A head carriage slides up the front of a column, while its lifting motor and pinion work behind the column. This piece joins the two by passing the column's edge, which is 120 mm from the column's midline. The carriage's back face and the motor plate's front face are parallel and 73 mm apart. Both offer a flat area from 128 to 195 mm from the midline and 42 mm high. The pinion meets its rack 126 mm from the midline, 55 mm behind the carriage's back face and 139 mm below the middle of those areas. The rack presses on it up or down with 1.8 kN, or 4 kN at the motor's peak, and outward with 0.36 times as much. Eighteen are needed a year, and the machine works indoors.

A plain block of plate does this: 73 mm long to fill the gap, 56 mm wide and 20 mm thick, laser-cut from S235 and welded at both ends. It lies flat, from 136 to 192 mm off the midline, so it passes the column's edge with 16 mm to spare. It is centred on the 42 mm high areas, which leaves 11 mm above and below for the welds.

At the motor's peak, the rack force bends it at the carriage with 4 kN × 55 mm = 220 N m. The section modulus is 56 × 20² / 6 = 3,733 mm³, which gives 59 MPa. The rack also twists it, most when the motor drives the carriage down: 4 × 38 + 1.44 × 139 = 352 N m, or about 60 MPa of shear. Together that is some 120 MPa, against a yield of 225 MPa for S235 of this thickness. A 12 mm plate would bear the usual 1.8 kN with some 140 MPa, but on the way down the 4 kN peak would bring some 315 MPa, a third over its yield of 235 MPa.

The model, in CadQuery:

```python
"""Motor bridge.

x = 0 is the column's midline, and the piece lies on its negative side. The carriage's back face is at y = -67, the motor plate's front face at y = -140.
z = 0 is 3 mm below the middle of the two flat areas, on which the piece is centred.
"""

import cadquery as cq

RAIL_20_BLOCK_H = 30
SEAT = 2
PLATE_20 = 20  # 12 would yield at the motor's peak
PLATE_15 = 15
COLUMN_Y = -92
CARRIAGE_T = 18
CARRIAGE_Y = COLUMN_Y - SEAT + RAIL_20_BLOCK_H
MOTOR_PLATE_Y = -140
AREA_MIDDLE = 3  # height of the flat areas' middle

CARRIAGE_FACE = CARRIAGE_Y + PLATE_15
CARRIAGE_BACK = CARRIAGE_FACE - CARRIAGE_T

bridge = (
    cq.Workplane("XY", origin=(-192, MOTOR_PLATE_Y, AREA_MIDDLE - PLATE_20 / 2))
    .box(-136 - -192, CARRIAGE_BACK - MOTOR_PLATE_Y, PLATE_20, centered=False)
)

result = bridge
```
